Customers won't drill their shelves, so this pad has to keep a 62 x 45 mm camera stand where it is put. The stand's underside is flat: a steel plate inside a plastic rim, in one plane. Its outline is an arc of radius 22.5 mm about the datum and one of 17.5 mm about a point 22 mm away, joined by tangents.

At the datum lies the flush head of a screw, 5.5 mm across, which must stay within reach of a screwdriver until the stand is stuck down. Twisting the camera's head tips the stand with 0.14 N m for a moment, pushing its top with 0.2. The head's own weight, leant out sideways, leaves up to 0.025 N m on it for good, and the supply lead 0.005 more. Shelves are painted, varnished or slightly uneven, in dry rooms up to 35 °C. The pad shouldn't show. We need 60,000 a year.

Double-sided acrylic foam tape does this in one piece: it sticks to the plate and rim above and to the shelf below, and the foam takes up small unevenness. I use it 0.5 mm thick.

The pad follows the foot's outline 0.3 mm inside the edge, so it stays out of sight and gives away almost no area. Area matters, because the load is a tipping moment. The pad's section modulus about its long axis is roughly 11,400 mm³, so 0.14 N m asks 12 kPa at the edge for a moment, 0.2 N m asks 18, and the lasting 0.03 N m asks 2.6 kPa, less a little for the camera's weight pressing down. The lasting load is the one to test, with the head leant out sideways at 35 °C, since foam tape creeps.

A 7 mm hole leaves the 5.5 mm screw head free for the screwdriver. The shape is flat with one hole, so a steel-rule die cuts it between its liners.

The part in build123d (millimetres):

```python
"""Foot pad. Foam tape that sticks on both faces, and fixes the stand to a shelf. Aiming the head, 0.14 N m, asks 12 kPa of it for a moment, and the head's weight and the lead 2.6 kPa for good"""

import math
from build123d import *

FOOT_R, TAIL_R, FOOT_L = 22.5, 17.5, 62
TAIL_X = FOOT_L - FOOT_R - TAIL_R
FOOT_Z0 = 0.5
PAD_INSET = 0.3
PAD_HOLE = 7
PAD_T = FOOT_Z0


def foot_outline(inset=0.0):
    """A teardrop: two circles and their tangents."""
    big, small = FOOT_R - inset, TAIL_R - inset
    lean = math.asin((FOOT_R - TAIL_R) / TAIL_X)
    sin, cos = math.sin(lean), math.cos(lean)
    with BuildSketch() as outline:
        with BuildLine():
            nose = ThreePointArc((big * sin, big * cos), (-big, 0), (big * sin, -big * cos))
            tail = ThreePointArc((TAIL_X + small * sin, -small * cos), (TAIL_X + small, 0), (TAIL_X + small * sin, small * cos))
            Line(nose @ 1, tail @ 0)
            Line(tail @ 1, nose @ 0)
        make_face()
    return outline.sketch


with BuildPart() as pad:
    extrude(foot_outline(PAD_INSET), amount=PAD_T)
    Hole(PAD_HOLE / 2)  # for the screwdriver

result = pad.part
```
